Bearing friction of about 6 N m tries to drag a bearing spool round inside the main tube of a riveting spindle, and this small piece stops it. All radii are from the common axis. The spool has a pocket of 13 × 20 mm with 3 mm corners, its floor at 32 mm and its rim at 39.2 mm. The tube round it reaches from 39.25 to 42.5 mm and has an opening 14.2 mm wide over the pocket; along the axis it ends 0.6 mm past one end of the pocket and runs on past the other. The spool presses on a load cell and must stay free to shift slightly along the axis. Nothing may stand out of the tube. Grease is inside, and sealant closes the gap; 400 a year are needed.

At the tube's wall 6 N m is only about 150 N, so strength hardly matters. Free movement does, because a key that sticks would carry force past the load cell. I use brass, which does not seize on the steel tube when it rubs, and mill it from flat bar.

The key is 12.92 × 19.92 mm, an easy fit in the pocket. It goes in through the tube's opening and is glued to the spool only, since a loose key could work outwards. It is 9.5 mm high, so its top lies at 41.5 mm: 2.25 mm inside the tube's wall and 1 mm below the outside. The straight flank is 14 mm long, which gives less than 5 MPa.

Towards the tube 0.64 mm of play remains on each side, and as much at the opening's near end. Small chamfers of 0.3 mm help it into the pocket.

The part in CadQuery (millimetres):

```python
"""Spool key. z = 0 is its underside, on the pocket's floor 32 mm from the common axis; z points outward, and y runs along that axis."""

import cadquery as cq

SLIP = 0.04
SPOOL_KEY_W = 13
SPOOL_KEY_L = 20
SPOOL_KEY_X = 32
SPOOL_KEY_TOP_X = 41.5
SPOOL_KEY_R = 3


key = (
    cq.Workplane("XY")
    .box(
        SPOOL_KEY_W - 2 * SLIP,
        SPOOL_KEY_L - 2 * SLIP,
        SPOOL_KEY_TOP_X - SPOOL_KEY_X,
        centered=(True, True, False),
    )
    .edges("|Z")
    .fillet(SPOOL_KEY_R - SLIP)
    .faces("|Z")
    .edges()
    .chamfer(0.3)
)

result = key
```
